We need the walls of a box that covers live 72 V switchgear on top of a vehicle's battery. A separate lid closes it. Positions are from the middle of its base, x forward, y left and z up.

- Base: sits on a foam gasket, held by M6 screws at x ±60, y ±159.
- Inside: a floor plate 134 × 278 mm, with terminals and fuses up to 90 mm high.
- Lid: its gasket seats at z 128. Its M6 screws are at x ±87, y ±100, and are undone for every fuse change.
- Each end wall takes an M25 power socket at x −28, z 55. The right end also takes an M16 socket at x 0, z 98.
- An equipment case stands 101 mm ahead of the middle.

It must keep out rain to IP54, and must not conduct if a lead comes loose. Five a year, with no budget for a mould.

Five a year rule out moulding, and live terminals rule out bare metal. Sintered PA12 insulates, is tough, and needs no tool. The powder also supports overhangs during the build, so the lid's rim and ears can stand out from the walls freely.

The body is 156 × 300, with walls of 3.5 and corners of 26. That leaves 149 × 293 inside for the floor plate. It is open at top and bottom, so it drops over the finished switchgear.

At the foot, a 4 mm flange reaches out at both ends for the base screws. Its 8 mm holes take brass limiters, because plain nylon would creep under the screws.

At the top, an inward rim widens the gasket's seat. Four ears beside it, 14 deep, have 8 mm holes for brass thread inserts, which stand repeated opening. Common M6 inserts need 8 mm, so a 7 mm hole would be 1 mm too small for them. That leaves 4 mm of nylon round each. The ears reach 95 forward, 6 short of the case.

The sockets go through plain holes of 25.4 and 16.4.

The model, in build123d:

```python
"""Power box hood. It stays on the battery; every terminal and fuse in it is reached from above, once its lid is off."""

import math
from build123d import *

RIGHT, LEFT = -1, 1
SIDES = {RIGHT: "right", LEFT: "left"}


def toward(point, length, angle):
    return point[0] + length * math.cos(math.radians(angle)), point[1] + length * math.sin(math.radians(angle))


def plus(a, b):
    return a[0] + b[0], a[1] + b[1]


def minus(a, b):
    return a[0] - b[0], a[1] - b[1]


def grid(x, y):
    return [(i * x / 2, j * y / 2) for i in (-1, 1) for j in (-1, 1)]


MEDIUM = 6
RAIL_BOTTOM = 198
GASKET_GAP = 2
TERMINAL = (22, 8, 14)
PHASE_Y, PHASE_Z = 222, (432, 463, 494)
REAR_GLANDS = {"plus": (-160, 438, 25), "safety": (-160, 468, 16), "pod": (-160, 494, 16), "minus": (160, 438, 25), "rider": (160, 468, 16), "antenna": (160, 494, 16),
               **{f"{SIDES[side]} signals": (side * PHASE_Y, 524, 16) for side in SIDES},
               **{f"{SIDES[side]} phase {z}": (side * PHASE_Y, z, 20) for side in SIDES for z in PHASE_Z}}  # y, z, thread
BATTERY = (256, 540, 170)
BATTERY_TOP = RAIL_BOTTOM + BATTERY[2]
HOOD = (156, 300, 156)
HOOD_WALL = 3.5
HOOD_FLANGE = 18
HOOD_CORNER = 26
HOOD_SCREWS, LIMITER_D = grid(120, 318), 8  # a brass limiter stands in each of these base screw holes; the lid's screws go into inserts
HOOD_LID_H, HOOD_RIM, LID_SCREWS, LID_EAR, INSERT = 26, 8, grid(174, 200), 16, (8, 10)  # the last: an M6 insert's hole and length
HOOD_Z = BATTERY_TOP + GASKET_GAP
BOX_FLOOR_TOP = BATTERY_TOP + MEDIUM
HOOD_LID_Z = HOOD_Z + HOOD[2] - HOOD_LID_H
ISOLATOR_AT = (22, 45)
BAR_PITCH = 60
TERMINAL_PITCH = 48
SWITCHGEAR = (100, 60, 48)
FUSE_AT, CONTACTOR_AT = minus(ISOLATOR_AT, (BAR_PITCH, 0)), minus(ISOLATOR_AT, (0, BAR_PITCH + TERMINAL_PITCH))
FUSE_ENDS, ISOLATOR_ENDS, CONTACTOR_ENDS = [[plus(at, (0, side * TERMINAL_PITCH / 2)) for side in SIDES] for at in (FUSE_AT, ISOLATOR_AT, CONTACTOR_AT)]
PLUS_OUTLET = toward(CONTACTOR_ENDS[0], BAR_PITCH, 213)
BAR_Z, TONGUE = BOX_FLOOR_TOP + SWITCHGEAR[2] + TERMINAL[1], (20, 10)
OUTLET_Z = BAR_Z - TONGUE[1] / 2
SAFETY_SOCKET = (0, REAR_GLANDS["safety"][1])
LOW = (Align.CENTER, Align.CENTER, Align.MIN)


def rod(start, along, diameter, length, mode=Mode.ADD):
    with Locations(Plane(origin=start, z_dir=along).location):
        Cylinder(diameter / 2, length, align=LOW, mode=mode)


def bore(start, along, diameter, length):
    rod(start, along, diameter, length, Mode.SUBTRACT)


def block(xs, ys, zs, mode=Mode.ADD):
    with Locations((sum(xs) / 2, sum(ys) / 2, sum(zs) / 2)):
        Box(*(abs(b - a) for a, b in (xs, ys, zs)), mode=mode)


def slab(size, radius, z, height, at=(0, 0), mode=Mode.ADD):
    """An upright prism with rounded corners."""
    with BuildSketch(Plane.XY.offset(z), mode=Mode.PRIVATE) as sketch:
        with Locations(at):
            RectangleRounded(size[0], size[1], radius)
    extrude(sketch.sketch, amount=height, mode=mode)


def hood_section(inset=0):
    with BuildSketch() as shape:
        RectangleRounded(HOOD[0] - 2 * inset, HOOD[1] - 2 * inset, HOOD_CORNER - inset)
    return shape.sketch


def hood_rim(z, ear_z, ear_height):
    """The face on which the lid's gasket lies, and the ears of its screws."""
    extrude(Pos(0, 0, z) * (hood_section(1) - hood_section(HOOD_RIM)), amount=4)
    for x, y in LID_SCREWS:
        rod((x, y, ear_z), (0, 0, 1), LID_EAR, ear_height)
        block((x, math.copysign(HOOD[0] / 2 - 1, x)), (y - LID_EAR / 2, y + LID_EAR / 2), (ear_z, ear_z + ear_height))


height = HOOD_LID_Z - GASKET_GAP - HOOD_Z
with BuildPart() as hood:
    extrude(hood_section(), amount=height)
    slab((HOOD[0], HOOD[1] + 2 * HOOD_FLANGE), 10, 0, 4)
    extrude(hood_section(HOOD_WALL), amount=height, mode=Mode.SUBTRACT)
    hood_rim(height - 4, height - INSERT[1] - 4, INSERT[1] + 4)
    for point in HOOD_SCREWS:
        bore((*point, 0), (0, 0, 1), LIMITER_D, 4)
    for point in LID_SCREWS:
        bore((*point, height), (0, 0, -1), INSERT[0], INSERT[1] + 4)
    for side in SIDES:
        bore((PLUS_OUTLET[0], side * HOOD[1] / 2, OUTLET_Z - HOOD_Z), (0, -side, 0), 25.4, HOOD_WALL)
    bore((SAFETY_SOCKET[0], -HOOD[1] / 2, SAFETY_SOCKET[1] - HOOD_Z), (0, 1, 0), 16.4, HOOD_WALL)

result = hood.part
```
